- One cushion on each side of the fixed post that ends a robot's waist travel.
- It is bonded to a steel plate of 31 × 20 mm. An M5 button screw holds the plate through its middle; the head is 9.5 mm wide and 2.75 mm high, and must stay within reach of a key.
- A flat steel dog meets the cushion squarely, on 26 mm of its length and 19 mm of its height.
- In normal travel the dog comes no nearer than 17.5 mm to the plate.
- The drive can lean on it with 6.9 kN. A full-speed crash brings about 200 J; the post may then bend, and the cushion may be spoiled.
- Oil mist, dust and spatter.
- 800 a year.

The cushion has to soften the blow in very little room. I make it 15 mm thick, which leaves about 2.5 mm to the dog at the end of normal travel, so it is never rubbed in daily work.

It covers the whole plate, 31 × 20 mm, with R2 corners. An 11 mm hole clears the screw's head and lets a key through, so a spent cushion comes off with its plate. The hole costs contact area: 26 × 19 less 95 leaves about 400 mm², and 6.9 kN makes 17 MPa. That calls for cast polyurethane of 92 Shore A, not a soft rubber.

It can't swallow 200 J. It takes the first part, and the post's bending takes the rest. The shape is a plain outline cut from slab, so it needs no mould.

The model, in OpenSCAD:

```openscad
// Waist buffer.

$fn = 96;

COUNTERBORE_M6 = 11;

STOP_DEPTH = 31;
BUFFER_HEIGHT = 20;
BUFFER_THICKNESS = 15;

corner_radius = 2;
eps = 0.01;

module oblong(size, radius) {
    offset(r = radius)
        square([size.x - 2 * radius, size.y - 2 * radius], center = true);
}

// The rubber's hole clears the head of the screw that holds its plate.
module waist_buffer(hole = COUNTERBORE_M6, thickness = BUFFER_THICKNESS) {
    difference() {
        linear_extrude(height = thickness)
            oblong([STOP_DEPTH, BUFFER_HEIGHT], corner_radius);
        translate([0, 0, -eps])
            cylinder(d = hole, h = thickness + 2 * eps);
    }
}

waist_buffer();
```
